Customers bolt their grippers to this part, the last one on a robot arm. Its face follows ISO 9409-1-63-4-M6: 80 mm across, four M6 and one 6 mm dowel hole on a 63 mm circle, and a 40 mm centring recess with 6 mm of free depth. That face is the datum.

The drive's output collar, 38 mm across, ends 11 mm behind it, with four M4 threads on a 28 mm circle and a 3 mm dowel between two of them. A steel disc 3 mm thick closes the recess's bottom, and the same M4 screws hold both parts. Around the collar, fixed screw heads come to within 14 mm of the datum.

The load is 10 kg, centred up to 60 mm in front. Tools are changed often, and the arm is wiped down. One per arm, 60 a year.

Frequent tool changes wear threads and scratch coatings, so I turn it from 303 stainless, which machines well and needs no plating.

The depth is all spoken for. The recess needs 6 mm free plus 3 mm for the disc, so it is 9 mm deep, and 2 mm of web remains in front of the collar. The disc backs that web under the screw heads. The screws hold at the collar's end, 11 mm behind the face, so the lever is 71 mm. Ten kilograms there is 7 N m, or about 250 N across the 28 mm circle, a small pull for M4.

Outside the collar the flange is 12.5 mm thick. The extra 1.5 mm forms a rim that centres it on the 38 mm collar, gives the M6 holes more thread, and still clears the fixed screw heads by 1.5 mm. If the M6 holes went right through, a gripper screw that reaches more than 14 mm in could strike those heads and jam the joint. So they are blind: drilled 10 mm deep with 8 mm of thread, which leaves 1.6 mm of floor under the drill's point.

The collar's dowel enters a slot that points at the centre. It sets only the angle, and doesn't fight the rim. The recess has a chamfered mouth to lead tools in.

The part in build123d (millimetres):

```python
"""Tool flange."""

from types import SimpleNamespace
from typing import NamedTuple
from build123d import *

PITCH = {3: 0.5, 4: 0.7, 5: 0.8, 6: 1, 8: 1.25, 16: 2}
CLEAR = {3: 3.4, 4: 4.5, 5: 5.5, 6: 6.6, 8: 9, 16: 17.5}
SLIP = 0.04  # play of a pilot, off the shaft
SNUG = 0.02  # play of a dowel across its slot, and of a motor resolver's rotor on its shaft
DOWEL_TRAVEL = 1  # a dowel's slot is so much longer than wide
X = Vector(1, 0, 0)
Z = Vector(0, 0, 1)
NOSE = 3  # the output collar stands so far out of its drive
SPLINE_GAP = 1.2  # for the O-ring round the circular spline
LAND = 1.5  # spigot of the motor plate
LAND_RELIEF = 0.3  # the can bears only on the face that its screws pass; the face on the spigot's other side stands so far off
CLAMP_GAP = 0.3  # the split outer ring stands so far out of its housing, so that the clamp presses it alone
CAM_GAP, CAM_RECESS = 0.3, 1.5  # the wave generator's back lies so far inside the spline, and the shaft's shoulder inside that
CIRCLIP = {16: (1, 15.2, 1.2, 2.2, 3.7, 3.4, 1.7, 3.3), 22: (1.2, 21, 1.5, 2.8, 4.2, 4, 2, 3.6),
           28: (1.5, 26.6, 2.1, 3.2, 4.7, 4, 2, 4.2)}  # DIN 471: thickness, groove, shaft beyond it, back, height and width of the lugs, their holes and gap
CLIP_PLAY = 0.1
CAP_FLANGE = 5
PILOT_RIM = (3, 1)  # rims on can and cap that centre the brake: wider than it, and high


def drive_size(**given):
    """One size of drive. Its z runs from the output face back to the resolvers. gear_nm: average and repeated peak;
    dowel: d, length, depth in the collar; mount_dowel: d, length; key: width, length; roll_grip: floor of the link that it turns as a roll drive."""
    s = SimpleNamespace(**given)
    s.z_clamp = NOSE + s.clamp_m + 0.2
    s.z_bearing = s.z_front + 1
    s.z_recess = s.z_bearing + CLAMP_GAP
    s.z_mount = s.z_front + s.mount_t
    s.z_hub = s.z_bearing + s.roller[2]
    s.z_cup = s.z_hub + s.hub_t
    s.z_spline = s.z_cup + s.cup_l
    s.z_cam = s.z_spline - s.cam_hub[1]
    s.z_groove = s.z_cam - CIRCLIP[s.cam_bore][0] - CLIP_PLAY
    s.z_nose = s.z_groove - CIRCLIP[s.cam_bore][2]
    s.z_plate = s.z_spline + s.spline_w
    s.z_shoulder = s.z_plate - CAM_GAP - CAM_RECESS
    s.z_key = (s.z_cam + s.z_shoulder) / 2
    s.z_lip = s.z_spline + (s.spline_w + SPLINE_GAP) / 2
    s.z_land = s.z_plate + s.plate_t
    s.screwed_inside = s.can_pcd < s.land_d
    s.z_rebate = s.z_land - LAND - LAND_RELIEF * s.screwed_inside
    s.z_can_step = s.z_land + LAND_RELIEF * (not s.screwed_inside)
    s.z_ball = s.z_plate + s.shaft_seal[1] + 2
    s.z_stack = s.z_ball + s.ball[2] + 3.5
    s.z_floor = s.z_stack + s.stack + s.winding + 1
    s.z_brake = s.z_floor + s.ball[2] + 2
    s.z_cap = s.z_brake + s.brake_l
    s.z_resolver = s.z_cap + 0.5
    s.z_end = s.z_resolver + 2 * s.resolver_w + 1.5
    s.slim_d = s.body_d - 0.6
    s.rim_d = s.brake_d + PILOT_RIM[0]
    s.z_flange = s.z_cap + CAP_FLANGE
    return s


SMALL = drive_size(
    name="Small", gear=14, ratio=80, gear_nm=(14, 30), motor_nm=0.25, brake_nm=0.3, rated=14, peak=14.5, speed=360,
    body_d=68, mount_d=82, mount_pcd=75, mount_m=3, mount_n=6, mount_t=4, mount_screw=12, mount_dowel=(4, 8), z_front=8,
    roller=(30, 55, 10), collar_d=38, joint_seal=(48, 4), clamp_pcd=61, clamp_m=3, clamp_n=6, clamp_screw=8,
    out_pcd=28, out_m=4, out_n=4, out_depth=6.2, roll_grip=5, dowel=(3, 6, 4), hub_t=2.5, washer_t=2,
    spline_d=50, spline_w=6, spline_pcd=44, spline_m=3, spline_n=6, spline_screw=16, teeth_d=35.6, cup_l=18.5,
    boss_d=24, boss_t=2.4, boss_bore=13, boss_pcd=18.5, boss_m=3, boss_n=8, boss_screw=12, cam_bore=16, cam_hub=(22, 4), key=(2, 6),
    plate_t=6, land_d=54, can_pcd=61, can_angle=22.5, can_m=3, can_wall=2, shaft_seal=(23, 3), ball=(17, 26, 5), ball_name="BEARING 6803",
    stator_d=50, stack=8, winding=4, gap_d=35, rotor_bore=26, shaft_bore=12, flats=14.5,
    brake_d=48, brake_l=13, brake_pcd=42, brake_m=3, brake_screw=25, resolver_d=31, resolver_w=7, resolver_bore=14, tube=(11, 0.5), v_ring=(3, 4.5),
    grams=dict(spline=45, cup=18, cam=22, stack=40, windings=43, rotor=32, brake=100, resolver=20))
FLANGE_D, FLANGE_PCD, FLANGE_RECESS, FLANGE_FREE = 80, 63, 40, 6  # ISO 9409-1-63-4-M6
FLANGE_T, CENTRE_T = 11, 3
FLANGE_DEPTH = FLANGE_FREE + CENTRE_T


def roll_seat(z):
    return Pos(0, 0, z) * Rot(0, 180, 0)


SEAT_7_FLANGE = roll_seat(-FLANGE_T)


def broken(points, edge=0.3):
    """A half section (diameter, z) with a chamfer on each outer corner."""
    corners = [Vector(d / 2, z) for d, z in points]
    sense = sum(a.cross(b).Z for a, b in zip(corners, corners[1:] + corners[:1]))
    out = []
    for before, here, after in zip(corners[-1:] + corners, corners, corners[1:] + corners[:1]):
        a, b = here - before, after - here
        square = abs(a.normalized().dot(b.normalized())) < 0.1
        if here.X > 0 and square and a.cross(b).Z * sense > 0 and min(a.length, b.length) > 2.4 * edge:
            out += [here - a.normalized() * edge, here + b.normalized() * edge]
        else:
            out.append(here)
    return [(round(2 * p.X, 3), round(p.Y, 3)) for p in out]


def half_section(points, plane=Plane.XZ):
    """The sketch to revolve, from corners (diameter, z) or (diameter, z, radius)."""
    with BuildSketch(plane) as sketch:
        with BuildLine():
            Polyline([(p[0] / 2, p[1]) for p in points], close=True)
        make_face()
        for d, z, radius in (p for p in points if len(p) > 2):
            fillet(sketch.vertices().sort_by_distance((d / 2, z, 0))[0], radius)
    return sketch.sketch


def bolt_circle(pcd, count, z, start=0):
    return [Vector(pcd / 2, 0, z).rotate(Axis.Z, start + 360 * k / count) for k in range(count)]


class Holes(NamedTuple):
    """Like holes. kind: drill, flat, tap, tap through, ream, sink or slot. up points out of their mouths, and a slot runs along."""
    kind: str
    d: float
    depth: float
    spots: list
    up: Vector = Z
    along: Vector = X

    def on(self, seat):
        up, along = ((seat * Pos(way)).position - seat.position for way in (self.up, self.along))
        return self._replace(spots=[(seat * Pos(p)).position for p in self.spots], up=up, along=along)

    @property
    def core(self):
        """Diameter and depth of the drill that goes before a tap, a reamer or a slot's cutter."""
        if self.kind in ("ream", "slot"):
            return round(self.d - 0.2, 1), self.depth + 0.8 * (self.kind == "ream")
        return self.d - PITCH[self.d], self.depth + 2 * PITCH[self.d]


def dowel_slot(hole):
    """It points at the pilot or the dowel that centres the piece, so that its own dowel sets only the angle."""
    with BuildSketch(Plane(hole.spots[0], x_dir=hole.along, z_dir=hole.up)) as slot:
        SlotCenterToCenter(DOWEL_TRAVEL, hole.d + SNUG)
    return slot.sketch


def drill(*sets):
    """Cuts sets of holes into the piece that is being built."""
    for holes in sets:
        d, depth = holes.d, holes.depth
        if holes.kind == "slot":
            extrude(dowel_slot(holes), amount=depth, dir=-holes.up, mode=Mode.SUBTRACT)
            continue
        if holes.kind in ("tap", "ream"):
            core, deep = holes.core
            side = [(d, 0), (d, -depth), (core, -depth), (core, -deep), (0, -deep - 0.182 * core)]
        elif holes.kind == "sink":
            side = [(d + 2, 1), (0, -d / 2)]
        else:
            side = [(d, 0), (d, -depth), (0, -depth)]
        cutter = Solid.revolve(half_section([(0, side[0][1]), *side]).face(), 360, Axis.Z)
        with Locations(*[Plane(spot, z_dir=holes.up) for spot in holes.spots]):
            add(cutter, mode=Mode.SUBTRACT)


def stop_groove(g):
    """Cuts the groove in which a drag ring lies and the stop block runs."""
    with BuildSketch(Plane(g.seat)) as groove:
        Circle(g.groove_d / 2)
        Circle(g.bore / 2, mode=Mode.SUBTRACT)
    extrude(groove.sketch, amount=g.depth, mode=Mode.SUBTRACT)


def output_spots(s):
    """Screws and dowel in the output face. In a ring of twelve the dowel takes the place under the cables."""
    screws = bolt_circle(s.out_pcd, s.out_n, 0, 90)
    return (screws[1:], screws[:1]) if s.out_n == 12 else (screws, bolt_circle(s.out_pcd, 1, 0, 45))


def output_holes(s, grip, fit="ream"):
    """In the link that a drive turns: holes for its screws, seen from the drive, and for the dowel."""
    screws, dowel = output_spots(s)
    return [Holes("drill", CLEAR[s.out_m], grip, screws), Holes(fit, s.dowel[0], s.dowel[1] - s.dowel[2] + 0.5, dowel, along=dowel[0].normalized())]


FLANGE_PROFILE = broken([(8, -FLANGE_T), (SMALL.collar_d, -FLANGE_T), (SMALL.collar_d, -FLANGE_T - 1.5), (FLANGE_D - SLIP, -FLANGE_T - 1.5), (FLANGE_D - SLIP, 0), (FLANGE_RECESS + 3, 0),
                         (FLANGE_RECESS, -1), (FLANGE_RECESS, -FLANGE_DEPTH), (8, -FLANGE_DEPTH)], 0.5)
FLANGE_HOLES = [*[h.on(SEAT_7_FLANGE) for h in output_holes(SMALL, FLANGE_T - FLANGE_DEPTH, "slot")],
                Holes("tap", 6, 8, bolt_circle(FLANGE_PCD, 4, 0)),  # blind, so that no gripper screw reaches the fixed heads behind
                Holes("ream", 6, 6.5, bolt_circle(FLANGE_PCD, 1, 0, 45))]
profile = FLANGE_PROFILE
holes = FLANGE_HOLES
stop = None

with BuildPart() as piece:
    revolve(half_section(profile), Axis.Z)
    drill(*holes)
    if stop:
        stop_groove(stop)

result = piece.part
```
